- Seals the joint between two flat aluminium faces, round a set of cable rooms and four screws. The same joint occurs twice in each motor.
- Groove in one face: 3 wide and 1.35 deep. Its middle line is a rectangle 59.2 x 135.2 with R5 corners.
- The faces must close metal to metal, because heat crosses the joint.
- Four M4 screws, inside the loop, near its corners.
- IP54: dust and splashes, no standing pressure.
- Warm beside the motor, in workshop air up to 40 °C.
- Laid in by hand; the joint may be opened for service.
- 6,000 a year.

The faces have to touch, so the gasket must vanish into its groove under the pull of four small screws. Closed-cell EPDM sponge does this: its gas gives way, where solid rubber only changes shape. The section is 2.5 x 2 mm, or 5 mm². The groove holds 4.05 mm², so solid rubber of this size would hold the faces apart.

The 2 mm thickness is squeezed to 1.35, about a third, which covers small errors in the faces and some loss of spring with age. The 2.5 mm width leaves 0.25 each side, so the loop drops in without stretching.

It is cut in one piece on a steel-rule die. With no joint in the loop there is no place for a leak to start, and the die is cheap. The corners follow the groove, 6.25 mm outside and 3.75 inside.

CAD program (FreeCAD, mm):

```python
"""Pedestal gasket."""

import FreeCAD as App
import Part
from FreeCAD import Vector

SPONGE_T = 2
GASKET_RUN = (-29.6, 29.6, 12, 147.2)
GASKET_W = 2.5
ROOM_R = 5


def room_block(room, r, height, more=0.0):
    left, right, front, rear = room
    block = Part.makeBox(
        right - left + 2 * more,
        rear - front + 2 * more,
        height,
        Vector(left - more, front - more, 0),
    )
    corners = [
        e for e in block.Edges
        if e.BoundBox.ZLength > height / 2
    ]
    return block.makeFillet(r + more, corners)


def gasket_loop(wide):
    outer = room_block(GASKET_RUN, ROOM_R, SPONGE_T, wide / 2)
    inner = room_block(GASKET_RUN, ROOM_R, SPONGE_T, -wide / 2)
    return outer.cut(inner)


gasket = gasket_loop(GASKET_W)

result = gasket
Part.show(result)
```
